On a drone that washes walls, the rear deck overlaps the printed nose cover, and this part keeps spray out of the electronics bay at that overlap; 100 are needed a year. The deck's front edge runs straight to 68 mm either side of the centreline and then slants back to 85 mm out at 14 mm behind that edge, with 3.4 mm screw holes 46 mm out and 10 mm behind it; under the deck the cover has a groove 1 mm deep, from 1.2 to 5.8 mm inside the deck's edge. At both ends it must meet upright seals, which stand 78 to 85 mm out with their front faces 15 mm behind the deck's edge when free and pressed back to 16 mm by the closed cover, so that the ring has no opening from -10 to 40 °C.

A 1 mm groove in a printed cover will vary in depth, so the seal has to be soft. I choose 1.5 mm closed-cell EPDM foam, which the closed joint squeezes by a third. It soaks up no water and stays soft at -10 °C.

It is laser-cut in one piece as a wide U, so there is no butt joint along the front. The strip is about 4 mm wide and follows the deck's outline 1.5 mm inside its edge. That puts its inner edge 5.5 mm behind the deck's front, 2.8 mm clear of the screw holes.

The legs of the U are cut square 16 mm behind the front edge. There the upright seals, which reach 1 mm further forward when free, press against their ends, foam on foam, and close the two corners where water would otherwise find a way in.

The model, in build123d:

```python
"""Deck gasket. The deck's front edge lies at y = -66 and its rear toward +y; x = 0 is the centreline, z = 0 the groove's floor."""

import math
from build123d import *

GAP = 0.3
WAIST_X = 85
SEAM_Y = -48
LIP_Y = -66
GASKET_W = 4
GASKET_T = 1.5
RIM_ROOM = 2
ADD = Mode.ADD
CUT = Mode.SUBTRACT


def level(z):
    return Plane.XY.offset(z)


def mirrored(half):
    return [*half, *((-p[0], *p[1:]) for p in reversed(half))]


def outline(points, plane=Plane.XY, radius=0):
    """A polygon as a face on the plane; a third number on a point rounds that corner."""
    spots, edges, ends = [Vector(p[:2]) for p in points], [], []
    for k, corner in enumerate(spots):
        back, on = (spots[k - 1] - corner).normalized(), (spots[(k + 1) % len(spots)] - corner).normalized()
        r, half = points[k][2] if len(points[k]) > 2 else radius, math.radians(back.get_angle(on)) / 2
        ends.append([corner + way * (r / math.tan(half)) for way in (back, on)])
        edges.append([Edge.make_three_point_arc(ends[k][0], corner + (back + on).normalized() * (r / math.sin(half) - r), ends[k][1])] if r else [])
    for k, arc in enumerate(edges):
        start, end = ends[k][1], ends[(k + 1) % len(spots)][0]
        arc += [Edge.make_line(start, end)] if (end - start).length > 1e-6 else []
    face = Face(Wire([e for run in edges for e in run]))
    return plane * (face if face.normal_at().Z > 0 else -face)


def prism(points, plane, amount, mode=ADD, radius=0):
    extrude(outline(points, plane, radius), amount, dir=plane.z_dir, mode=mode)


def block(plane, u, v, amount, mode=ADD, radius=0):
    prism([(u[0], v[0]), (u[1], v[0]), (u[1], v[1]), (u[0], v[1])], plane, amount, mode, radius)


def span(width, at=0):
    return at - width / 2, at + width / 2


def lip_strip(play):
    """The gasket's way under the deck's lip."""
    def edge(inset):
        return mirrored([(WAIST_X - inset, SEAM_Y - GAP + play), (WAIST_X - inset, SEAM_Y - 4 + 0.45 * inset), (68 - 0.35 * inset, LIP_Y + inset)])
    return edge(1.5 - play) + edge(1.5 + GASKET_W + play)[::-1]


with BuildPart() as part:
    prism(lip_strip(0), level(0), GASKET_T)
    block(level(0), span(2 * WAIST_X), (SEAM_Y - RIM_ROOM, SEAM_Y), GASKET_T, CUT)

result = part.part
```
